This plate closes the top of a welded pedestal, 560 mm square, and carries a palletizing arm. Datum: the plate's centre, x forward, upper face at zero.

- Four 40 mm square posts stand below at (±260, ±260). An M10 lifting eye stands at each corner.
- The arm's base needs a flat seat. It has eight M10 screws on Ø396, 18° either side of each axis, and two Ø10 dowels at (0, ±155) that reach 8 mm down.
- The base's Ø239 opening stays free for cables and spanners.
- A Ø40 socket for a stop bar goes in at (−202, 0). The bar's M6 keeper screw is at (−229, 0) and reaches 9 mm down.
- A Ø6 hinge pin passes at (225.5, −271).
- Loads: 3,900 N m of overturning; 10.9 kN sideways.
- No dowel may drop onto the electrics below.
- 300 a year.

The seat must be flat on a frame that welding pulls about. So the plate is laser-cut from S235 and welded in, and only then faced to 15 mm, drilled, tapped and reamed in a jig.

Overturning puts 4 × 3,900 / (8 × 0.396) = 4.9 kN on a base screw, which has the plate's full 15 mm of thread. The side load gives each dowel 5.45 kN, or 68 MPa over 8 mm of its hole.

The dowel holes are reamed 9 mm deep and stay blind, so nothing can fall through. The keeper's thread is blind too. The cable opening is Ø240, just clear of the base's own. The socket's hole is Ø40.4, which lets the socket drop in before it is welded. The eyes stand over the middles of the posts, so a lift pulls straight on the frame.

The model, in build123d:

```python
"""Top plate. Its top is milled flat after welding. Here z = 0 is its underside, and the brief's zero, the upper face, lies at z = 15."""

import math
from typing import NamedTuple
from build123d import *

LEAD_IN = 0.5
DRILL_POINT = 140
PITCH = {3: 0.5, 4: 0.7, 5: 0.8, 6: 1, 8: 1.25, 10: 1.5, 12: 1.75, 16: 2}
TAP_DRILL = {3: 2.5, 4: 3.3, 5: 4.2, 6: 5, 8: 6.8, 10: 8.5, 12: 10.2, 16: 14}


class Cut(NamedTuple):
    """Like round features that open on one face, whose normal points at the tool."""

    kind: str  # drill, tap, ream, pocket (flat floor) or seat (bored to H7, with a lead-in)
    face: Plane
    at: list
    d: float
    depth: float
    over: float = 0  # metal above the face that is cleared too
    fine: float = 0  # a thread's pitch, where it isn't the coarse one
    sink: float = 0  # the mouth of a drilled hole's 90 degree countersink
    point: float = DRILL_POINT

    @property
    def pitch(self):
        return self.fine or PITCH[self.d]

    @property
    def core(self):
        return self.d - self.fine if self.fine else TAP_DRILL[self.d]


def tool_shape(cut):
    """What one feature of a cut takes away, as (radius, height) points."""
    r, top, z = cut.d / 2, cut.over, -cut.depth
    point = lambda d, z: [(d / 2, z), (0, z - d / 2 / math.tan(math.radians(cut.point / 2)))]
    mouth = [(0, top), (r + LEAD_IN, top), *([(r + LEAD_IN, 0)] if top else []), (r, -LEAD_IN)]
    if cut.kind == "drill":
        return [(0, top), *([(cut.sink / 2, 0), (r, r - cut.sink / 2)] if cut.sink else [(r, top)]), *point(cut.d, z)]
    if cut.kind == "tap":
        return [(0, top), (r, top), (r, z), (cut.core / 2, z), *point(cut.core, z - 2 * cut.pitch)]
    if cut.kind == "ream":
        return [*mouth, *point(cut.d, z - 1)]
    return [*(mouth if cut.kind == "seat" else [(0, top), (r, top)]), (r, z), (0, z)]


def turned(points, axis=Plane.XY):
    """A round solid about a plane's normal, from (radius, height) points; a third number rounds that corner."""
    return Solid.revolve(Plane(axis.origin, axis.x_dir, -axis.y_dir) * outline(points), 360, Axis(axis.origin, axis.z_dir))


def outline(points):
    """A face through (x, y) points; a third number rounds that corner."""
    face = Face(Wire.make_polygon([p[:2] for p in points]))
    for x, y, r in [p for p in points if len(p) == 3]:
        face = face.fillet_2d(r, [face.vertices().sort_by_distance((x, y, 0))[0]])
    return face if face.normal_at().Z > 0 else -face


def machine(*cuts):
    """Takes the cuts out of the part that is being built."""
    add([turned(tool_shape(cut)).moved(place) for cut in cuts for place in places(cut)], mode=Mode.SUBTRACT)


def places(cut, lift=0.0):
    """Where the features of a cut lie; lift is along the face's normal."""
    return [cut.face.location * Pos(u, v, lift) for u, v in cut.at]


def circle(pcd, count, start=0.0, about=(0, 0)):
    turns = [math.radians(start + 360 * k / count) for k in range(count)]
    return [(about[0] + pcd / 2 * math.cos(t), about[1] + pcd / 2 * math.sin(t)) for t in turns]


def grid(x, y, about=(0, 0)):
    return [(about[0] + i * x / 2, about[1] + j * y / 2) for i, j in ((1, 1), (-1, 1), (-1, -1), (1, -1))]


def up(z, plane=Plane.XY):
    return plane.offset(z)


WIDTH = 560
TUBE = 40
TUBE_R = 4
PLATE_T = 15
POST_AT, SPAN = (WIDTH - TUBE) / 2, WIDTH - 2 * TUBE
CABLE_WAY_D = 240
BASE_PCD = 396
BASE_BOLTS = circle(BASE_PCD, 4, 18) + circle(BASE_PCD, 4, -18)
BASE_PINS = circle(310, 2, 90)
STOP_X = -202
STOP_SOCKET = [(50, 35), (40, PLATE_T)]
KEEPER_X = -27  # from the stop bar to the screw of its keeper
EYE_TAPS = Cut("tap", up(PLATE_T), grid(2 * POST_AT, 2 * POST_AT), 10, PLATE_T + 4)
BASE_TAPS = Cut("tap", up(PLATE_T), BASE_BOLTS, 10, PLATE_T + 4)
KEEPER_TAP = Cut("tap", up(PLATE_T), [(STOP_X + KEEPER_X, 0)], 6, 10.5)
TOP_DOWELS = Cut("ream", up(PLATE_T), BASE_PINS, 10, 9)  # blind, so that no dowel can drop onto the drives
DOOR_W = SPAN - 7
HINGE_X = DOOR_W / 2 - 11
HINGE_IN = 9
HINGE_PIN = 6
TOP_PIVOT = Cut("ream", up(PLATE_T), [(HINGE_X, HINGE_IN - WIDTH / 2)], HINGE_PIN, PLATE_T + 3)

with BuildPart() as plate:
    with BuildSketch():
        RectangleRounded(WIDTH, WIDTH, TUBE_R)
        Circle(CABLE_WAY_D / 2, mode=Mode.SUBTRACT)
        with Locations((STOP_X, 0)):
            Circle(STOP_SOCKET[1][0] / 2 + 0.2, mode=Mode.SUBTRACT)
    extrude(amount=PLATE_T)
    machine(BASE_TAPS, KEEPER_TAP, EYE_TAPS, TOP_DOWELS, TOP_PIVOT)

result = plate.part
```
